- Closes the gap between skirt and torso at the back of a robot, and shows there as a coloured belt.
- Datum: floor and the robot's vertical axis.
- Outer skin, as half width / back depth in mm: 189/161 at 690 high, 179/152 at 730, 176/154 at 775, 185/160 at 825. Skirt and torso shells are 3 mm thick inside this skin.
- Skirt's upper edge: 700 mm high in the middle, 722 at the sides. Torso's lower edge: 780 and 820.
- The shells must come off without rubbing the belt.
- A drawer, 134 mm wide over its slides, passes out through it; its lowest screw heads are 791 mm high.
- Two inner tabs carry it at the sides, and join it there to the belt's front half. The halves meet level with the robot's axis, 0.3 mm apart.
- It bears no load but a hand.
- 120 a year, in changing colours.

The belt takes each customer's colour, so it is painted alone and needs no masking. It is vacuum formed in 3 mm ABS, like the shells it sits between, and leaves its mould backward.

Its outer face lies 4 mm under the skin, 1 mm clear of the shells' inner faces. They can slide over it without touching.

The band runs from 654 to 834 mm. That puts 46 mm behind the skirt in the middle and 14 mm behind the torso at the sides, so no gap opens when the shells sit a little off.

The drawer needs a way out. A notch 144 mm wide, open at the top, starts at 788 mm. It clears the drawer's slides by 5 mm on each side and its screw heads by about 3 mm. The torso's edge at 780 mm still covers the notch by 8 mm in the middle, but by only about 3 mm near the notch's corners, 65 mm out, where that edge has risen to 785 mm. Its corners have an 8 mm radius, which a 12 mm cutter can follow.

CAD program (FreeCAD, mm):

```python
"""Back waist band."""

import math
import FreeCAD as App
import Part
from FreeCAD import Vector

WALL = 3
SEAM = 0.3
BAND_DEPTH = WALL + 1
BODY = [(65, 300, 300, 300), (115, 299, 299, 299), (165, 297, 297, 297), (276, 287, 282, 282), (393, 267, 257, 256),  # z, half width, front, back
        (509, 240, 221, 220), (626, 207, 183, 181), (690, 189, 168, 161), (730, 179, 171, 152), (775, 176, 182, 154), (825, 185, 194, 160),
        (890, 199, 205, 166), (980, 210, 211, 172), (1090, 212, 210, 177), (1200, 204, 200, 174), (1300, 190, 184, 164), (1409, 184, 178, 158)]
BODY_STEP, REACH = 32, 320
HEM_R = 300
BAND_LOW, BAND_TOP = 654, 834  # the band runs on behind skirt and torso
DOOR_NOTCH = (144, 788)


def sin(degrees):
    return math.sin(math.radians(degrees))


def cos(degrees):
    return math.cos(math.radians(degrees))


def loop(points):
    """A closed smooth curve through points, at even steps."""
    curve = Part.BSplineCurve()
    curve.interpolate(Points=points, PeriodicFlag=True, Parameters=[float(i) for i in range(len(points) + 1)])
    return Part.Wire(curve.toShape())


BODY_CURVE = Part.BSplineCurve()
BODY_CURVE.interpolate(Points=[Vector(*row[1:]) for row in BODY], Parameters=[float(row[0]) for row in BODY])


def girth(z, depth=0):
    """Half width, front and back of the body at height z, depth under its skin."""
    sizes, slopes = BODY_CURVE.getD1(z)
    return [size - depth * math.hypot(1, slope) for size, slope in zip(sizes, slopes)]


def skin_point(z, angle, depth=0):
    """A point of the body; the angle runs from the front toward the left."""
    half, front, back = girth(z, depth)
    return Vector(half * sin(angle), -(front if cos(angle) > 0 else back) * cos(angle), z)


def body(depth, low, high):
    """Skirt, waist and torso as one figure, between two heights."""
    levels = [z for z in range(BODY[0][0], BODY[-1][0] + 1, BODY_STEP) if low - BODY_STEP < z < high + BODY_STEP]
    loops = [loop([skin_point(z, angle, depth) for angle in range(0, 360, 15)]) for z in levels]
    return Part.makeLoft(loops, True, False, False, 8)


def waist(depth):
    return body(depth, 620, 860)


outline = Part.makeBox(2 * HEM_R, REACH, BAND_TOP - BAND_LOW, Vector(-HEM_R, SEAM / 2, BAND_LOW))
notch = Part.makeBox(DOOR_NOTCH[0], REACH, BAND_TOP, Vector(-DOOR_NOTCH[0] / 2, SEAM / 2, DOOR_NOTCH[1]))
notch = notch.makeFillet(8, [e for e in notch.Edges if abs(e.Length - REACH) < 0.001])

shell = outline.cut(notch)
shell = shell.common(waist(BAND_DEPTH))
shell = shell.cut(waist(BAND_DEPTH + WALL))

result = shell
Part.show(result)
```
